- One sheet of a servo motor's stator stack, which carries the magnetic flux and holds the winding.
- All sizes are from the motor's axis. The stack is 112 mm long.
- Outside: a frame seat for a 122 mm stack, gripping it all round.
- Inside: a six-pole magnet rotor, 72 mm over the magnets and 72.5 mm over its bandage, at up to 3,000 rpm. Each pole gives 2.7 mWb over 50°.
- Winding: nine coils, their sides 20° apart, 18 in all. Each side has 50 mm² of copper in 0.8 mm wires, fed in from the bore, inside 0.35 mm insulation that a wedge must close.
- Winding temperature up to 155 °C.
- 336,000 sheets a year.

At 336,000 a year a progressive die is the clear choice, in 0.5 mm M400-50A. The flux alternates at 150 Hz, for which that gauge is usual.

The bore is 74 mm: 1.0 mm to the magnets and 0.75 mm clear of the bandage. Eighteen slots follow from the coil sides. I make the teeth parallel, 6.2 mm wide, so the flux density stays even along them. A tooth takes 20/50 of a pole's flux, 1.08 mWb, over 6.2 × 112 mm: about 1.6 T. Behind the slots 8.5 mm of iron carries half a pole's flux at 1.4 T.

What is left is a slot of about 132 mm², of which the copper fills 38%. That leaves room for insulation and for wires laid by hand. The mouth is 2.5 mm, wide enough for the 0.8 mm wires to pass, and the tooth tips beside it give the wedge its seat. The slot's floor corners have a 2 mm radius, so the liner folds round them without a sharp crease.

CAD program (build123d, mm):

```python
"""Stator lamination."""

import math
from build123d import *

STATOR_D, STATOR_BORE = 122, 74
SHEET = 0.5
SLOTS = 18
SLOT_PITCH = 360 / SLOTS
TOOTH_W, SLOT_MOUTH, SLOT_NECK, SLOT_FLOOR, SLOT_R = 6.2, 2.5, 38.8, 52.5, 2


def slope(length, angle):
    return length * math.tan(math.radians(angle))


def slot_half(radius, inset=0):
    """Half the width of a slot between parallel teeth."""
    return slope(radius, SLOT_PITCH / 2) - (TOOTH_W / 2 + inset) / math.cos(math.radians(SLOT_PITCH / 2))


def slot_corners(start, inset=0):
    end = SLOT_FLOOR - inset
    return [(start, -slot_half(start, inset)), (end, -slot_half(end, inset)), (end, slot_half(end, inset)), (start, slot_half(start, inset))]


def slot_face(start, inset=0):
    with BuildSketch() as slot:
        Polygon(*slot_corners(start, inset), align=None)
        fillet(slot.vertices().group_by(Axis.X)[-1], SLOT_R - inset)
    return slot.sketch


with BuildPart() as lamination:
    with BuildSketch():
        Circle(STATOR_D / 2)
        Circle(STATOR_BORE / 2, mode=Mode.SUBTRACT)
        with PolarLocations(0, SLOTS):
            add(slot_face(SLOT_NECK), mode=Mode.SUBTRACT)
            Rectangle(SLOT_NECK, SLOT_MOUTH, align=(Align.MIN, Align.CENTER), mode=Mode.SUBTRACT)
    extrude(amount=SHEET)

result = lamination.part
```
